This is the last gear and the output shaft of a small servo, in one piece, 60,000 a year; heights are in mm from the underside of its lower bearing. It runs in two 6 x 10 x 2.5 bearings, the lower on a fixed post from 0 and the upper in the cover from 8.55, and is driven at 3 to 1 by an 11-tooth pinion of module 0.4, 20°, shifted +0.4, 8.8 away with teeth from 1.55 to 5.4, above which a wheel leaves a 3.5 radius free round the shaft. It carries a horn (25 teeth, 5.9 across, socket 3 deep, M3 screw) above a cover that ends at 12.45, a keyed plug 4.8 across and 2 high for a sensor shaft that ends at 4.65, and a 1.5 x 7.8 stop pin reaching a 6.6 radius at 6.35, under 0.39 N m and a 39 N side pull at the shaft's end.

Torque at the pitch radius of 6.6 mm puts 59 N on the teeth. With about 3.3 mm of the 3.5 mm face engaged, that is about 170 MPa in the tooth root, which brass C360 carries. It is turned from bar, then the 33 teeth are hobbed, shifted −0.4 to suit the pinion.

The lower bearing is pressed into the gear's hub, so it adds no height. Above the teeth the shaft is 6.7 mm, just inside the free radius. It steps to a 5.99 mm journal, a slip fit, and its shoulder leaves 0.1 mm of end play to the upper bearing.

The stop pin lies across the shaft in a blind hole 4.55 mm deep. The gear's web is only about 2.3 mm thick, too little to hold it upright. The plug's 4.7 mm bore has one keyway, in line with the stop pin, so the sensor's angle is fixed to the stops.

The spline is 3.4 mm long, and its end stands 3.35 mm above the cover, so the horn clears.

The model, in CadQuery:

```python
"""Output gear."""

import math
import cadquery as cq

LEAD_IN = 0.3
PRESSURE_ANGLE, SHIFT = 20, 0.4
COARSE_M = 0.4
OUTPUT_TEETH = 33
BACKLASH = 0.1
TOOTH_BREAK = 0.1
OUTPUT_FACE = 3.5
PIN_D = 1.5
SHORT_PIN_L = 7.8
OUTPUT_Z, OUTPUT_H = 21.55, 15.8
HUB_D, HUB_H = 11.6, 1.55
SHOULDER_D, SHOULDER_H = 6.7, 8.45
SPLINE_D, SPLINE_ROOT_D, SPLINE_TEETH, SPLINE_L = 5.9, 5.25, 25, 3.4  # 25T horn spline, a 90 degree V serration
SPLINE_RUN_OUT = 1.1
HORN_THREAD, HORN_PITCH, HORN_DEPTH, HORN_DRILL_DEPTH, HORN_MOUTH = 3, 0.5, 5, 6.5, 3.4  # M3 horn screw
SHAFT_BREAK, DRILL_ANGLE = 0.15, 118
BEARING_BORE, BEARING_D, BEARING_W = 6, 10, 2.5  # MR106
SEAT_FIT = 0.012
JOURNAL_PLAY = 0.01
RELIEF_D = 8.9
RELIEF_H = 0.3
COUPLING_D = 4.7
COUPLING_H = 2
CHIP_ROOM = 0.3
COUPLING_MOUTH_ANGLE = 120
KEY_W, KEY_R = 1.2, 3  # the coupling's one key, which points the way of the stop pin
STOP_Z, STOP_R, STOP_FIT = 27.9, 6.6, 0.02  # the stop pin lies across the shaft, and its tip sweeps STOP_R
STOP_MOUTH, STOP_PILOT, REAM_SHORT = 2.1, 1.2, 0.5  # a drill's point forms its lead-in; it is pressed down to the step that the reamer leaves
STOP_DEPTH = SHOULDER_D / 2 + SHORT_PIN_L - STOP_R


def polar(r, angle):
    return (r * math.cos(angle), r * math.sin(angle))


def tip_d(module, teeth, shift):
    return module * (teeth + 2 + 2 * shift)


def drill_point(d):
    return d / 2 / math.tan(math.radians(DRILL_ANGLE / 2))


def turned(points, plane="XZ"):
    """A turned piece, from the (radius, height) corners of half its section."""
    return cq.Workplane(plane).polyline(points).close().revolve(360, (0, 0, 0), (0, 1, 0))


def between_teeth(cutter, teeth):
    """Copies of a cutter that lies on +X, one in each gap of a wheel that has a tooth there."""
    shape = cutter.val()
    return cq.Workplane().polarArray(0, 180 / teeth, 360, teeth).eachpoint(lambda loc: shape.moved(loc))


def tooth_gaps(module, teeth, shift, height, backlash=0.0):
    """The gaps of an involute gear that has a tooth on +X: two flanks and a full root radius each."""
    pressure = math.radians(PRESSURE_ANGLE)
    pitch_r = module * teeth / 2
    base_r, root_r = pitch_r * math.cos(pressure), pitch_r - module * (1.25 - shift)
    out_r = tip_d(module, teeth, shift) / 2 + module / 20
    thickness = module * (math.pi / 2 + 2 * shift * math.tan(pressure)) - backlash

    def flank(r, side):
        roll = math.acos(min(1, base_r / r))
        tooth = thickness / (2 * pitch_r) + math.tan(pressure) - pressure - math.tan(roll) + roll
        return polar(r, side * (math.pi / teeth - tooth))

    radii = [base_r + (out_r - base_r) * (k / 4) ** 1.5 for k in range(5)]
    gap = (
        cq.Workplane()
        .spline([flank(r, -1) for r in radii])
        .threePointArc((out_r + module / 4, 0), flank(out_r, 1))
        .spline([flank(r, 1) for r in reversed(radii[:-1])], includeCurrent=True)
        .threePointArc((root_r, 0), flank(base_r, -1))
        .wire()
        .extrude(height)
    )
    return between_teeth(gap, teeth)


tip_r, gear_top, spline_z = tip_d(COARSE_M, OUTPUT_TEETH, -SHIFT) / 2, HUB_H + OUTPUT_FACE, OUTPUT_H - SPLINE_L
socket_z, core_r = BEARING_W + RELIEF_H, (HORN_THREAD - HORN_PITCH) / 2
chip_z, core_z = socket_z + COUPLING_H + CHIP_ROOM, OUTPUT_H - HORN_DRILL_DEPTH
seat_r, journal_r = (BEARING_D - SEAT_FIT) / 2, (BEARING_BORE - JOURNAL_PLAY) / 2
mouth_z, root_r = socket_z + LEAD_IN / math.tan(math.radians(COUPLING_MOUTH_ANGLE / 2)), SPLINE_ROOT_D / 2

depth, run_out_z = BEARING_BORE / 2 - root_r, spline_z - SPLINE_RUN_OUT
run_out = turned([(0, run_out_z), (SHOULDER_D / 2 - LEAD_IN, run_out_z), (root_r - TOOTH_BREAK / 2, spline_z), (0, spline_z)])
gullet = (
    cq.Workplane("XY", origin=(0, 0, run_out_z))
    .polyline([(root_r, 0), (root_r + depth, -depth), (root_r + depth, depth)])
    .close()
    .extrude(SPLINE_L + SPLINE_RUN_OUT)
    .cut(run_out)
)
gullets = between_teeth(gullet, SPLINE_TEETH)

gear = turned([
    (0, chip_z), (COUPLING_D / 2, chip_z), (COUPLING_D / 2, mouth_z), (COUPLING_D / 2 + LEAD_IN, socket_z), (RELIEF_D / 2, socket_z), (RELIEF_D / 2, BEARING_W),
    (seat_r, BEARING_W), (seat_r, LEAD_IN), (seat_r + LEAD_IN / 2, 0), (HUB_D / 2, 0), (HUB_D / 2, HUB_H),
    (tip_r - SHAFT_BREAK, HUB_H), (tip_r, HUB_H + SHAFT_BREAK), (tip_r, gear_top - SHAFT_BREAK), (tip_r - SHAFT_BREAK, gear_top),
    (SHOULDER_D / 2, gear_top), (SHOULDER_D / 2, SHOULDER_H), (journal_r, SHOULDER_H), (journal_r, spline_z - LEAD_IN), (SPLINE_D / 2, spline_z),
    (SPLINE_D / 2, OUTPUT_H - LEAD_IN), (SPLINE_D / 2 - LEAD_IN, OUTPUT_H), (HORN_MOUTH / 2, OUTPUT_H), (HORN_THREAD / 2, OUTPUT_H - (HORN_MOUTH - HORN_THREAD) / 2),
    (HORN_THREAD / 2, OUTPUT_H - HORN_DEPTH), (core_r, OUTPUT_H - HORN_DEPTH), (core_r, core_z), (0, core_z - drill_point(2 * core_r))])
gear = gear.cut(tooth_gaps(COARSE_M, OUTPUT_TEETH, -SHIFT, gear_top, BACKLASH * COARSE_M)).cut(gullets)

# The coupling's keyway and the stop pin's blind hole
keyway = cq.Workplane("XY", origin=(0, 0, socket_z)).box(KEY_R, KEY_W, COUPLING_H, centered=(False, True, False))
hole_r, pilot_r, pilot_l = (PIN_D - STOP_FIT) / 2, STOP_PILOT / 2, STOP_DEPTH + REAM_SHORT
hole = turned(
    [(0, 0), (STOP_MOUTH / 2, 0), (STOP_MOUTH / 2, SHAFT_BREAK), (hole_r, SHAFT_BREAK + drill_point(STOP_MOUTH - 2 * hole_r)),
     (hole_r, STOP_DEPTH), (pilot_r, STOP_DEPTH), (pilot_r, pilot_l), (0, pilot_l + drill_point(STOP_PILOT))],
    cq.Plane(origin=(SHOULDER_D / 2, 0, STOP_Z - OUTPUT_Z), xDir=(0, 0, 1), normal=(0, -1, 0)),
)

result = gear.cut(keyway).cut(hole)
```
